When a UAV's foam wing is screwed down, the screw would crush it. A bush at each of the two screws prevents that; 200 are needed a year.

From the wing's flat underside (z 0), on the screw's axis:

- The wing is foam, about 14.3 mm thick here, and the bush is glued into it, in a 5.7 mm hole that widens to 10 mm from z 12.8 up.
- Screw: M3 × 20, with a round head 5.7 mm across. It needs at least 5 mm of thread below z 0.
- Below the wing is a flat nylon bar with a threaded insert, 4 mm across, flush at z 0.
- Clamping force by hand: up to 200 N.
- In a pull-up, the wing lifts against each screw with 8 N.
- Nothing may stand below z 0.

The clamping force has to go from screw head to bar without touching the foam, so the bush is a stiff column the full height of the wing. At 14 mm high it ends just under the top surface on the axis and leaves 6 mm of screw for the thread. The wing thins forward, so the front edge of the bush's top stands about 0.9 mm out of it.

The 3.4 mm bore clears the screw. An outside of 5.5 mm reaches past the 4 mm insert onto the bar. The chamfered foot, 4.9 mm across, still has 9.8 mm² of section: 200 N makes 20 MPa, which PA12 carries.

In flight the wing pulls up on the bush, so its top has a flange, 9 mm across and 1.2 mm thick. It presses on about 38 mm² of foam, 0.2 MPa at 8 N. The lower edge has a 0.3 mm chamfer to enter the hole. It is printed in nylon powder, standing on its flange.

The part in FreeCAD (millimetres):

```python
"""Wing bush."""

import FreeCAD as App
import Part
from FreeCAD import Vector

BUSH_D = 5.5
BUSH_HIGH = 14
BUSH_FLANGE = (9, 1.2)
M3_HOLE = 3.4
BREAK = 0.3  # chamfer round the outside of the foot


def turned(*corners):
    """The solid of a profile (radius, z) about z."""
    points = [Vector(radius, 0, z) for radius, z in corners]
    face = Part.Face(Part.makePolygon(points + points[:1]))
    return face.revolve(Vector(0, 0, 0), Vector(0, 0, 1), 360)


under, bore = BUSH_HIGH - BUSH_FLANGE[1], M3_HOLE / 2

result = turned((bore, 0), (BUSH_D / 2 - BREAK, 0), (BUSH_D / 2, BREAK), (BUSH_D / 2, under), (BUSH_FLANGE[0] / 2, under), (BUSH_FLANGE[0] / 2, BUSH_HIGH), (bore, BUSH_HIGH))
Part.show(result)
```
